- Holds an upright barrel sensor behind a steel end plate, so that its height can be set.
- Datum: the sensor's axis, 33 from the plate's inner face.
- Sensor: thread M30 x 1.5, 130 g, clamped by two thin nuts, 36 across flats and 5 thick.
- End plate: 3 mm mild steel, flat at this place.
- A wheel's rim turns 34 behind the axis.
- Load: the nuts' tightening, and vibration from rolling on concrete.
- Spray and dirt from the path.
- Three on each trolley, 180 a year.

A 130 g sensor puts almost no load on its holder. What matters is a flat seat for two nuts and a firm joint to the plate.

A 3 mm S235 tab, laser cut and welded on edge to the end plate, gives both, and matches the plate's thickness for welding. It is 46 wide, since the nuts measure 41.6 over their corners and should bear all round. The hole is 30.5, so the thread passes freely and the two nuts alone set the height.

The tab ends 23 behind the axis, as far as it reaches to each side. That leaves 11 mm to the turning rim. The two free corners are rounded to 12, out of the way of hands and cables. There is no slot or second bracket, because the nuts already give all the adjustment the sensor needs.

CAD program (CadQuery, mm):

```python
"""Sensor tab."""

import cadquery as cq

SHEET = 3
SENSOR_IN = 36
SENSOR_D = 30


def make_sensor_tab():
    """Holds an M30 sensor behind an end plate, between two nuts that set its height"""
    return (
        cq.Workplane("XY", origin=(0, SHEET - SENSOR_IN, 0))
        .box(2 * 23, 23 + SENSOR_IN - SHEET, SHEET, centered=(True, False, False))
        .edges("|Z and <Y").fillet(1)
        .edges("|Z and >Y").fillet(12)
        .faces(">Z").workplane(origin=(0, 0, 0))
        .hole(SENSOR_D + 0.5)
    )


result = make_sensor_tab()
```
